The last turning part of a plotter's geared motor takes the torque from three planet gears and hands it to a plug-in coupling.

Datum: the plane on which the planets lie; depths run from it toward the output.

- Planets: three, 120 degrees apart, 5.4 mm from the axis, 3 mm wide, bore 2.2 mm.
- The sun gear between them, 5.6 mm across, ends 0.1 mm above the datum.
- The sun gear's own plate, 15 mm across, turns 3.2 mm above the datum and keeps the planets from rising.
- The fixed ring gear round the planets, 16.2 mm across inside its teeth, starts 0.1 mm above the datum.
- Housing: a round pocket of 18.4 mm with its floor at 1.9 mm, then a bore of 8.3 mm from there to 10.7 mm, which is the only bearing.
- Coupling: a cross stub 4.7 mm over its tips, arms 1.8 mm thick, 7.4 mm long. It is pressed in from the output end and must hold by friction. The part may not stand out of the housing.
- Torque 0.04 N m, 250 rpm, no thrust.
- Needed: 3 a year.

Pins, plate and shaft are one piece, since joints at this size would cost more than the part. It is printed in tough resin with the pins up, which keeps them round and in place for fine gears.

The plate is 17 mm across and 1.8 mm thick, and runs 0.1 mm above the pocket's floor. The shaft is 8 mm in the 8.3 mm bore and ends at 10.5 mm, 0.2 mm inside the housing.

The three pins are 2 mm thick and 3 mm long, with a chamfer so that the planets drop on. Each carries 0.04 / (3 × 0.0054) = 2.5 N. Acting at half height, that bends the root with 2.5 × 1.5 / 0.785 = 5 N/mm².

The cross hole is 7.6 mm deep, so the stub never bottoms, and 0.08 mm tight for its grip. About 1.7 mm of wall stay round it, and 1.1 mm of solid shaft between its end and the plate.

CAD program (CadQuery, mm):

```python
"""Output carrier."""

import cadquery as cq

BEAM_W = 7.4
AXLE, AXLE_ARM, AXLE_CORE = 4.7, 1.8, 3  # the coupling's cross stub: over its tips, its arms, its round core
PRINTED_GRIP = 0.08
AXLE_STUB = 7.4
LEAD_IN = 0.3
NOSE_L = 9.3
OUTPUT_D = 8
OUTPUT_SUNK = 0.2
MODULE = 0.4
SUN = 12
PLANET = 15
ORBIT = MODULE * (SUN + PLANET) / 2
GEAR_W = 3
PLANET_PIN = 2
STAGES_AT = (-6, -1.4)
CARRIER_D = 17
CARRIER_T = 1.8


def cross(less=0.0):
    """The section of the coupling's cross stub."""
    return (
        cq.Sketch()
        .rect(AXLE + 1, AXLE_ARM - less)
        .rect(AXLE_ARM - less, AXLE + 1)
        .circle((AXLE - less) / 2, mode="i")
        .circle((AXLE_CORE - less) / 2)
        .clean()
    )


NOSE_TIP = NOSE_L + BEAM_W


def make_output_carrier():
    """The second stage's carrier, with the motor's cross socket; its pins stand on z = 0"""
    tip = NOSE_TIP + STAGES_AT[0] - OUTPUT_SUNK
    disc = cq.Workplane("XY").circle(CARRIER_D / 2).extrude(-CARRIER_T)
    output = (
        cq.Workplane("XY", origin=(0, 0, -CARRIER_T))
        .circle(OUTPUT_D / 2)
        .extrude(CARRIER_T - tip)
    )
    pins = (
        cq.Workplane("XY")
        .polarArray(ORBIT, 0, 360, 3)
        .circle(PLANET_PIN / 2)
        .extrude(GEAR_W)
        .faces(">Z")
        .edges()
        .chamfer(LEAD_IN)
    )
    socket = (
        cq.Workplane("XY", origin=(0, 0, -tip))
        .placeSketch(cross(PRINTED_GRIP))
        .extrude(AXLE_STUB + 0.2)
    )
    return disc.union(output).union(pins).cut(socket)


result = make_output_carrier()
```
